Two nested anodised aluminium tubes form the lifting column of a clinic robot. We need the pads on which one slides in the other.

The faces of the tubes are 5 mm apart, give or take the extruder's tolerance. We want 0.1 mm of play a side after shimming; steel shims, 14 mm outside and 8.1 mm bore, come from 0.1 to 1 mm thick, nominally 0.5. Each pad sits at an 8 mm hole through a 4 mm wall, and the holes lie 24 mm either side of the face's centre line. The narrower running face is flat for about 37 mm either side of that line.

The overhung arm puts up to 300 N on a pad, at 12 mm/s, dry. Its swing drive can add a twist of 120 N m about the column, which eight of the pads share. Nobody can reach the pads once the tubes are together. At 16 per machine that makes 1,600 a year.

Dry sliding on anodised aluminium at 12 mm/s suits acetal, and a round button can be turned from bar complete, with no tool to pay for.

The thickness comes from the gap: 5 mm less a 0.5 mm shim and 0.1 mm of play leaves 4.4 mm. The diameter is 25 mm. Centred 24 mm off the middle, the pad reaches 36.5 mm and just stays on the flat. Its running edge is bevelled by 1 mm, so it rides over dirt and does not scrape.

A peg on the back, 8.08 mm across and 4 mm long, presses into the 8 mm hole and, with the shim behind the pad, ends just short of the wall's far side. It only has to hold the pad until the tubes are nested; after that the pad is shut in.

The twist adds 120 / (8 x 0.024) = 625 N to a pad. The highest pressure is at the back, on the shim: 925 N over a ring of 14 by 8.1 mm is 9 N/mm², which acetal bears.

The part in build123d (millimetres):

```python
"""Slide pad."""

from functools import cache
from build123d import *

TUBE_WALL = 4
PAD_D = 25
PAD_T = 4.4
PAD_PEG = 8
LEAD_IN = 0.5


def outline(*corners):
    """A polygon; a third number rounds that corner."""
    with BuildSketch() as sketch:
        Polygon(*[c[:2] for c in corners], align=None)
        for c in corners:
            if len(c) > 2:
                fillet(sketch.vertices().sort_by_distance((*c[:2], 0))[0], c[2])
    return sketch.sketch


def turned(*profile, mode=Mode.ADD):
    """Revolves a profile of (diameter, z) about z."""
    revolve(Plane.XZ * outline(*[(p[0] / 2, *p[1:]) for p in profile]).face(), Axis.Z, mode=mode)


@cache
def make_slide_pad():
    peg = PAD_PEG + 0.08  # holds it only until the profiles are nested; then it is shut in
    with BuildPart() as button:
        turned((0, -TUBE_WALL), (peg - 1, -TUBE_WALL), (peg, LEAD_IN - TUBE_WALL), (peg, 0), (PAD_D, 0), (PAD_D, PAD_T - 1), (PAD_D - 2, PAD_T), (0, PAD_T))
    return button.part


result = make_slide_pad()
```
